Design the large gear of a 9:1 stage that swings a robot's wing ±85° at 35 Hz. Datum: the wing shaft's axis and the gear's underside; x points along the wing.

- Pinion: 7 teeth, module 0.3, 20°, profile shift +0.45, tip circle 2.87 mm, axis at x = −10.5 at mid-stroke. It spans −0.5 to +1.5 mm in height.
- Shaft 1.5 mm, held tight.
- A hub stands on the gear, 1 mm above the datum, driven by two 0.8 mm pins at x = −1.8, y = ±1.7.
- A spring's 0.75 mm straight leg must be gripped 0.6 mm below the datum. Its line passes 3.1 mm from the axis, touching that circle at 123°, and runs on anticlockwise; grip it from 3.4 mm onward.
- Motor noses end 2.9 mm below the datum.
- The wing's film hangs through the gear's plane from x = 7 outward.
- Torque: 9 N·mm from the pinion, 22 N·mm from the spring.
- Low inertia, no lubrication; 40 a year.

With 63 teeth at module 0.3 and a −0.45 shift, the wheel is 19.2 mm across. A whole wheel would cut the wing's film, so only 216° of it stays. That is 108° each way for an 85° stroke.

Black acetal runs dry on brass. The blank is turned with a boss, hobbed as a whole wheel, and then milled down to the sector, as hobbing needs a full round.

- **Thickness:** 1 mm. The pinion's 9 N·mm is about 1 N at the teeth, or some 10 MPa at their roots.
- **Windows:** they leave 0.9 mm spokes and a thin rim, to save inertia. The middle of the fan stays closed, over the spring's pad.
- **Pad:** 2.6 × 3.6 mm and 1.7 mm deep. It clears the motor noses by 1.2 mm and passes inside the pinion.
- **Bores:** 1.48 mm for the shaft, 0.79 mm for the pins and 0.73 mm for the spring leg. All are reamed slightly tight, so nothing rattles at each reversal.

CAD program (CadQuery, mm):

```python
"""Sector gear. With a pad underneath that grips the spring's moving leg."""

from math import acos, cos, degrees, pi, radians, sin, tan
import cadquery as cq

GEAR_MODULE = 0.3
PRESSURE_ANGLE = 20
SECTOR_TEETH = 63  # of the whole wheel
PROFILE_SHIFT = 0.45  # plus on the pinion, minus on the sector
BACKLASH = 0.03  # on each gear; the mesh runs from 0.08 under to 0.09 over its centre distance
TOPPING = 0.05  # off the pinion's tips, which leaves them a land
SECTOR_WIDTH = 1
SECTOR_BORE = 1.48  # reamed, 0.02 tight on the shaft
SECTOR_HALF_ANGLE = 108
SECTOR_APEX = -1  # where the two straight edges would meet
SPOKE_ANGLES = (-66, -22, 22, 66)
SPOKE_WIDTH = 0.9
WEB_R = 3.7
RIM_R = 8.1
CORNER_R = 0.55
SECTOR_Z = 29
HUB_D = 4.8
PIN_HOLE_D = 0.79  # reamed, 0.01 tight in the acetal
PINS = [(-1.8, 1.7), (-1.8, -1.7)]
COIL_R = 3.1
COIL_END = 123  # where the moving leg leaves it
LEG_FREE = 3.4  # both legs are straight and held from here outward, so that every coil is free and none is glued
HIGH_LEG_Z = SECTOR_Z - 0.6
LEG_HOLE_D = 0.73  # reamed, 0.02 tight in the acetal
PAD = (2.6, 3.6, 1.7)  # under the sector: width, length, height


def polar(radius, angle):
    return radius * cos(radians(angle)), radius * sin(radians(angle))


def tip_radius(teeth, shift):
    return GEAR_MODULE * (teeth / 2 + 1 + shift) - (TOPPING if shift > 0 else 0)


def gear_wheel(teeth, shift):
    """An involute spur wheel with a tooth on +x."""
    alpha = radians(PRESSURE_ANGLE)
    pitch_r = GEAR_MODULE * teeth / 2
    base_r, tip_r = pitch_r * cos(alpha), tip_radius(teeth, shift)
    root_r = pitch_r + (shift - 1.25) * GEAR_MODULE  # outside the base circle
    middle_r = (root_r + tip_r) / 2
    thickness = GEAR_MODULE * (pi / 2 + 2 * shift * tan(alpha)) - BACKLASH

    def flank(radius, middle, side):
        roll = acos(base_r / radius)
        return polar(radius, middle + side * degrees(thickness / (2 * pitch_r) + tan(alpha) - alpha - tan(roll) + roll))

    wheel = cq.Workplane("XY").moveTo(*flank(root_r, 0, -1))
    for k in range(teeth):
        middle = 360 * k / teeth
        wheel = (
            wheel.threePointArc(flank(middle_r, middle, -1), flank(tip_r, middle, -1))
            .threePointArc(polar(tip_r, middle), flank(tip_r, middle, 1))
            .threePointArc(flank(middle_r, middle, 1), flank(root_r, middle, 1))
            .threePointArc(polar(root_r, middle + 180 / teeth), flank(root_r, middle + 360 / teeth, -1))
        )
    return wheel.close().extrude(SECTOR_WIDTH)


def sector_fan():
    """What is left of the wheel's plane when the side toward the wing is cut away."""
    r = tip_radius(SECTOR_TEETH, -PROFILE_SHIFT)
    x, y = polar(r, 180 - SECTOR_HALF_ANGLE)
    return [(SECTOR_APEX, 0), (2 * x - SECTOR_APEX, 2 * y), (-2 * r, 2 * y), (-2 * r, -2 * y), (2 * x - SECTOR_APEX, -2 * y)]


def sector_blank():
    """The sector before its teeth are cut: rim, spokes, web and boss."""
    fan = sector_fan()
    inner_fan = cq.Wire.makePolygon(fan, close=True).offset2D(-SPOKE_WIDTH, "intersection")[0]
    closed = [(0, 0), *(polar(2 * RIM_R, 180 + angle) for angle in SPOKE_ANGLES[1:3]), (0, 0)]
    spokes = [cq.Location((*polar(RIM_R, 180 + angle), 0), (0, 0, 1), 180 + angle) for angle in SPOKE_ANGLES]
    windows = (
        cq.Sketch()
        .face(inner_fan)
        .circle(RIM_R, mode="i")
        .circle(WEB_R, mode="s")
        .polygon(closed, mode="s")  # closed over the spring's pad
        .push(spokes)
        .rect(2 * RIM_R, SPOKE_WIDTH, mode="s")
        .reset()
        .vertices()
        .fillet(CORNER_R)
        .reset()
    )
    return (
        cq.Workplane("XY")
        .polyline(fan)
        .close()
        .extrude(SECTOR_WIDTH)
        .union(cq.Workplane("XY").circle(HUB_D / 2).extrude(SECTOR_WIDTH))
        .edges("|Z")
        .filter(lambda e: 0.1 < abs(e.Center().y) < WEB_R)
        .fillet(CORNER_R)
        .cut(cq.Workplane("XY").placeSketch(windows).extrude(SECTOR_WIDTH))
    )


def sector_pad():
    leg_hole = (
        cq.Workplane("XZ", origin=(COIL_R, 0, HIGH_LEG_Z - SECTOR_Z))
        .circle(LEG_HOLE_D / 2)
        .extrude(LEG_FREE + 2 * PAD[1], both=True)
    )
    return (
        cq.Workplane("XY")
        .box(*PAD)
        .edges("|Z")
        .fillet(CORNER_R)
        .translate((COIL_R, LEG_FREE + PAD[1] / 2, -PAD[2] / 2))
        .cut(leg_hole)
        .rotate((0, 0, 0), (0, 0, 1), COIL_END)
    )


holes = (
    cq.Workplane("XY")
    .circle(SECTOR_BORE / 2)
    .pushPoints(PINS)
    .circle(PIN_HOLE_D / 2)
    .extrude(SECTOR_WIDTH)
)
sector = (
    gear_wheel(SECTOR_TEETH, -PROFILE_SHIFT)
    .intersect(sector_blank())
    .cut(holes)
    .union(sector_pad())
)

result = sector
```
